Four equal links, two on each side, guide a robot's scrubbing head up and down while keeping it level. Each joins two parallel 8 mm pins whose axes are 80 mm apart, and swings up to 15° from level. The pins run in plastic bushes 10 mm outside, pressed into the link, each with a flange 1 mm thick. Between the bracket's face and the clip on the pin there are 6.2 mm for link and flange together. The next link runs parallel, its pins 32 mm above. If the head catches on a sill, a link takes up to 240 N along its length. It works in spray; with four to a machine we need 8,000 a year.

The force runs along the link, so a flat bar with two holes is enough. I laser cut it from 5 mm sheet of 5052 aluminium, which stands the spray without a coating, and ream both bush seats to 10 mm because a cut edge is too rough for a press fit.

Five millimetres plus the flange leave 0.2 mm of play under the clip, and the bush gets its full seat.

The ends are rounded to a 10 mm radius, so 5 mm of metal surrounds each bush. At the hole the section is 2 × 5 × 5 = 50 mm², and 240 N gives under 5 MPa. At 20 mm wide, the link also stays about 11 mm clear of its neighbour when both are swung to 15°.

The part in FreeCAD (millimetres):

```python
"""Lift link."""

import FreeCAD as App
import Part
from FreeCAD import Vector

LINK_L = 80
LINK_T = 5
LINK_BUSH = 10


def oblong(a, b, radius):
    """Face with round ends about two points along X."""
    side = Vector(0, radius, 0)
    reach = Vector(radius, 0, 0)
    outline = [
        Part.LineSegment(a - side, b - side),
        Part.Arc(b - side, b + reach, b + side),
        Part.LineSegment(b + side, a + side),
        Part.Arc(a + side, a - reach, a - side),
    ]
    return Part.Face(Part.Wire([edge.toShape() for edge in outline]))


ends = [Vector(0, 0, 0), Vector(LINK_L, 0, 0)]
link = oblong(*ends, 10).extrude(Vector(0, 0, LINK_T))
for point in ends:
    link = link.cut(Part.makeCylinder(LINK_BUSH / 2, LINK_T, point))

result = link
Part.show(result)
```
